Wires for a robot's wrist run through the middle of a reducer whose hollow input shaft spins round them at up to 2,250 rpm. They need a lining that stands still against the forearm. Distances count backward from the front face of the web that holds it.
- Hub: a 27 mm hole through a 10 mm web; room 48 mm across in front of it, 36 mm behind it.
- Input shaft: 29 mm bore, starting at 11 mm; its pulley ends at 84.5 mm.
- Bundle: 8 mm, twisting up to ±180°.
- Fitted from the front. Some grease may reach it.
- 300 a year.

The wires twist against this part all day, and it may touch a spinning shaft if it is knocked. Acetal slides well and does not cut insulation. At 300 a year I turn it from rod.

The tube is 26.6 mm outside, 1.2 mm clear of the shaft all round, and 23 mm inside. It reaches 88 mm back, 3.5 mm past the pulley, so the wires are kept off the bores of shaft and pulley. Both mouths are flared.

No screws are needed. A 34 mm collar stops against the web's front, and a barb snaps behind the web. The barb is 27.7 mm across, so it squeezes by 0.7 mm in the 27 mm hole, about 2.6 % strain, which acetal takes. Between collar and barb the seat is 26.95 mm across and 10.2 mm long, an easy fit on the 10 mm web. The barb falls away in a taper where the shaft begins; the closest gap there is 0.65 mm.

CAD program (CadQuery, mm):

```python
"""Wire guide."""

import cadquery as cq

GUIDE_OUTSIDE = [(12.9, 88), (13.3, 86), (13.3, 15), (13.85, 11), (13.85, 0), (17, 0), (17, -3)]
GUIDE_GROOVE = (26.95, 0, 10.2)  # leaves a barb that snaps behind the hub
GUIDE_INSIDE = [(12.3, 88), (11.5, 87), (11.5, -1), (13.5, -3)]


def groove(d, z0, z1):
    """Cuts a groove down to a diameter, round z."""
    return cq.Workplane("XY", origin=(0, 0, z0)).circle(d).circle(d / 2).extrude(z1 - z0)


guide = (
    cq.Workplane("XZ")
    .polyline(GUIDE_OUTSIDE + GUIDE_INSIDE[::-1])
    .close()
    .revolve(360, (0, 0), (0, 1))
    .cut(groove(*GUIDE_GROOVE))
)

result = guide
```
